- Turns the gear input at a robot's elbow, at two thirds of the motor's speed.
- Datum: the shoulder on the input shaft. Beyond it the shaft is 11.97 mm across and 15.3 mm long, with a 4 × 4 × 12 mm key in the middle and an M5 thread in its end.
- An 18 mm washer and a screw on that end need 7 mm of height.
- Belt: HTD 5M, 12 mm wide, running from 1 to 13 mm above the datum. The motor's pulley has 20 teeth, 169.8 mm away, and a flange on the datum's side only.
- The inside of a cover lies 24.5 mm above the datum.
- Peak torque 3.6 N·m, both ways; up to 4,300 rpm.
- Dry and enclosed. Yearly need: 400.

Two thirds of the speed means 30 teeth, and an outside of 46.6 mm. Height is the tight part: under the cover, the washer and screw leave 17.5 mm. So the pulley gets no hub and is just 15.5 mm long, with 14 mm of teeth and a flange of 1.5 mm. The screw's head stays 2 mm off the cover.

The flange is on the outer side, since the motor's pulley already guards the inner edge. With the inner end open, the pulley can be pushed onto the shaft and into the belt together.

It is 0.2 mm longer than the shaft's seat, so the end washer clamps it firmly against the shoulder. The key carries the torque: 3.6 N·m at a radius of 6 mm is 600 N, or about 47 MPa on the keyway's flank.

7075 takes that easily. The blank is turned, the teeth are milled, and hard anodising protects them from the belt.

The model, in CadQuery:

```python
"""J3 input pulley."""

import math
import cadquery as cq

LEAD_IN = 0.3


def polar(r, degrees):
    return r * math.cos(math.radians(degrees)), r * math.sin(math.radians(degrees))


# An HTD 5M pulley. Its teeth run from z = 0 to width; the flange lies over them.
teeth, pitch = 30, 5
pitch_d = teeth * pitch / math.pi
outside = round(pitch_d - 1.14, 2)
width = 14
flange = 1.5
flange_d = round(outside + 5)
depth, bottom, tip, flare = 2.16, 1.6, 0.48, 6  # depth, bottom radius, tip radius, flare of a flank

J3_PULLEY_SEAT, J3_PULLEY_KEY = 12, (4, 12)


def keyway_reach(shaft, key):
    return shaft / 2 + 0.4 * key[0] + 0.1


def groove():
    """One groove's points (r, degrees): a rounded tip, the bottom and the next tip, with flared flanks between them."""
    centre, flank = cq.Vector(outside / 2 - depth + bottom, 0), cq.Vector(*polar(1, flare))
    foot = centre + cq.Vector(*polar(bottom + tip, flare + 90))
    along = foot.dot(flank)
    corner = foot + flank * (math.sqrt(along ** 2 + (outside / 2 - tip) ** 2 - foot.Length ** 2) - along)
    land = 180 / teeth
    side = [
        centre + cq.Vector(*polar(bottom, flare + 90)),
        corner + cq.Vector(*polar(tip, flare - 90)),
        corner + cq.Vector(*polar(tip, (flare - 90 + land) / 2)),
        corner + cq.Vector(*polar(tip, land)),
    ]
    side = [(v.Length, math.degrees(math.atan2(v.y, v.x))) for v in side]
    return [(r, -a) for r, a in reversed(side)] + [(centre.x - bottom, 0)] + side


# the toothed outline
outline = cq.Workplane("XY")
for k in range(teeth):
    p = [polar(r, a + 360 * k / teeth) for r, a in groove()]
    outline = outline.lineTo(*p[0]) if k else outline.moveTo(*p[0])
    outline = (
        outline.threePointArc(p[1], p[2])
        .lineTo(*p[3])
        .threePointArc(p[4], p[5])
        .lineTo(*p[6])
        .threePointArc(p[7], p[8])
    )

# teeth, flange and bore
rim = cq.Workplane("XY").workplane(offset=width).circle(flange_d / 2).extrude(flange)
body = (
    outline.close()
    .extrude(width)
    .union(rim)
    .faces(">Z")
    .workplane(origin=(0, 0, 0))
    .hole(J3_PULLEY_SEAT)
)
body = (
    body.edges()
    .filter(lambda e: e.geomType() == "CIRCLE" and abs(e.radius() - J3_PULLEY_SEAT / 2) < 1e-4)
    .chamfer(LEAD_IN)
)

# keyway
keyway = cq.Workplane("XY").box(
    keyway_reach(J3_PULLEY_SEAT, J3_PULLEY_KEY), J3_PULLEY_KEY[0], 100, centered=(False, True, True)
)

result = body.cut(keyway)
```
